We need the link from the last cell's plus pole to the power socket in the end wall of a battery case, 120 a year. It carries 210 A continuously and 480 A for 10 s.

Take the middle of the pole's top as datum, with x toward the end wall, y across the case and z up. The pole has an M6 thread from above. The socket's flat inner end is at x = 19.5, with an M8 thread along x at y = 81.5, z = 21; its bolt comes from the cell side. The pole may sit up to 2 mm off along x, and shifts slightly as the cells swell, so the link must not pull hard on it. A clamping bar runs along y = -15, and the lid lies at z = 45. The inside of the case is dry, but it shakes.

The current sets the section. Copper of 25 x 3 mm has 75 mm², and 48 mm² remains beside the socket's hole, which gives 4.4 A/mm² at 210 A. Ten seconds at 480 A warm that place by about 5 K. A width of 25 mm also keeps 2.5 mm from the clamping bar.

The foot lies on the pole, and one bend turns the strap upright against the socket's end. From there a leg runs 81.5 mm across to the M8 bolt. It is only 3 mm thick in the direction in which the pole moves, so it bends, where a short straight link would push on it. Annealed copper helps.

The pole's hole is a slot that allows 2 mm each way along x. The socket's hole is a plain 9 mm.

It is laser cut and folded, then tumbled to take off the burrs and left as bare copper.

The part in OpenSCAD (millimetres):

```openscad
// Terminal strap.

$fn = 96;
eps = 0.01;

CELL = [54, 174, 200];
CELL_GAP = 4;
CELLS = 8;
TERMINAL_Y = 61.5;
TERMINAL_H = 7;
CELL_PITCH = CELL[0] + CELL_GAP;
LINER = 1;
TUB_T = 3;
CELL_X = [for (k = [0 : CELLS - 1]) (k - (CELLS - 1) / 2) * CELL_PITCH];
PACK_HALF = CELLS * CELL_PITCH / 2 + TUB_T;
CELL_Z = TUB_T + LINER;
PACK_POST_Y = 20;
PACK_POST_Z = 232;
PACK_POST_IN = PACK_HALF - 12.5;
BUS_Z = CELL_Z + CELL[2] + TERMINAL_H;
BUS_T = 3;
BUS_W = 25;
BUS_END = 12;
BUS_SLOT = 2;
CLEAR_6 = 6.6;
CLEAR_8 = 9;

reach = PACK_POST_IN - CELL_X[CELLS - 1];
run = PACK_POST_Y + TERMINAL_Y;
rise = PACK_POST_Z - BUS_Z;
w = BUS_W / 2;

function arc(centre, r, from, to, steps = 24) =
    [for (i = [0 : steps])
        let (a = from + (to - from) * i / steps)
        centre + r * [cos(a), sin(a)]];

// The section of a sheet folded up at x = reach; the inside radius is one thickness.
module strip(start, reach, top, t) {
    bend = [reach - 2 * t, 2 * t];
    polygon(concat(
        [[start, 0]],
        arc(bend, 2 * t, -90, 0),
        [[reach, top], [reach - t, top]],
        arc(bend, t, 0, -90),
        [[start, t]]
    ));
}

// The long leg's outline, with its far corners rounded.
module leg(r = 4) {
    hull() {
        translate([0, rise - w])
            square([run, BUS_W]);
        for (y = [rise - w + r, rise + w - r])
            translate([run + w - r, y])
                circle(r);
    }
}

module pole_slot() {
    translate([0, 0, -eps])
        linear_extrude(BUS_T + 2 * eps)
            hull()
                for (x = [-BUS_SLOT, BUS_SLOT])
                    translate([x, 0])
                        circle(d = CLEAR_6);
}

// From the plus pole to its post; the long leg runs along the case's end, and bends as the stack moves.
module terminal_strap() {
    difference() {
        union() {
            rotate([90, 0, 0])
                linear_extrude(BUS_W, center = true)
                    strip(-BUS_END, reach, rise + w, BUS_T);
            translate([reach - BUS_T, 0, 0])
                rotate([90, 0, 90])
                    linear_extrude(BUS_T)
                        leg();
        }
        pole_slot();
        translate([reach - BUS_T - eps, run, rise])
            rotate([0, 90, 0])
                cylinder(d = CLEAR_8, h = BUS_T + 2 * eps);
    }
}

terminal_strap();
```
